Between a hoist's servo and its line spool sits a flange that passes on the torque, 60 N mm lasting and 180 N mm at stall, and keeps the line from slipping off that end. All distances run from the spool's end face, toward the servo. The servo's two-armed horn, 16 × 4.2 mm with a 6.9 mm hub, lies between 1.2 and 5.2 mm, and the servo's fixed cover begins at 5.7 mm. The spool offers two pegs, 2.2 mm across and 2.2 mm long, 5.8 mm either side of the axis and square to the horn's arms. An M2 screw on the axis clamps everything together. Fixed hinge parts begin 16 mm from the axis. The machine runs indoors, and five of these are made a year.

The flange is a disc 30 mm across, which leaves 1 mm to the hinge parts. At 4.8 mm thick it stays 0.9 mm from the servo's cover.

The horn lies in a slot 4.5 mm wide and 3.6 mm deep, cut right across the face, with a 7.2 mm round for its hub. Below it remains a 1.2 mm floor, which the centre screw clamps against the horn. The slot's sides, not the screw, pass on the torque.

On the other face, two 2.6 mm holes, 2.6 mm deep, take the spool's pegs. At stall each peg sees 180 / 11.6 = 16 N, which a printed peg can bear. Set square to the slot, the holes stay clear of it. A shallow 15 mm recess surrounds the hub.

It is printed in PETG with the slot on top, so the side that meets the spool comes off the bed flat.

The model, in OpenSCAD:

```openscad
// Spool flange.

$fn = 96;

SCREW_CLEAR = 2.3;
LEAD_IN = 0.3;
HORN_PLAY = 0.15;
HORN_Z = 27.2;
HORN_H = 4;
HORN_HUB = 6.9;
HORN_W = 4.2;
HORN_TOP = HORN_Z + HORN_H;
HOIST_X = 36;
SPOOL_D = 30;
FLANGE_T = 4.8;
SPOOL_FACE = 8.4;
RECESS_D = 15;
RECESS_DEPTH = 1.2;
PEG_D = 2.2;
PEG_L = 2.2;
PEG_R = 5.8;
PEG_PLAY = 0.4;
eps = 0.01;

// A blind hole that enters at z = 0 and goes up, with a 45 degree lead-in at its mouth.
module bore(d, depth, lead) {
    r = d / 2;
    rotate_extrude()
        polygon([
            [0, -eps], [r + lead, -eps], [r + lead, 0],
            [r, lead], [r, depth], [0, depth]
        ]);
}

// Takes a two-armed micro servo horn.
module horn_pocket(length) {
    width = HORN_W + 2 * HORN_PLAY;
    circle(HORN_HUB / 2 + HORN_PLAY);
    hull()
        for (side = [-1, 1])
            translate([side * (length - width) / 2, 0])
                circle(d = width);
}

slot_depth = SPOOL_FACE - (HOIST_X - HORN_TOP);

difference() {
    cylinder(d = SPOOL_D, h = FLANGE_T);

    translate([0, 0, FLANGE_T - slot_depth])
        linear_extrude(slot_depth + eps)
            horn_pocket(SPOOL_D + 2 * HORN_W);

    translate([0, 0, FLANGE_T - RECESS_DEPTH])
        cylinder(d = RECESS_D, h = RECESS_DEPTH + eps);

    for (side = [-1, 1])
        translate([0, side * PEG_R, 0])
            bore(PEG_D + PEG_PLAY, PEG_L + PEG_PLAY, LEAD_IN);

    translate([0, 0, -eps])
        cylinder(d = SCREW_CLEAR, h = FLANGE_T + 2 * eps);
}
```
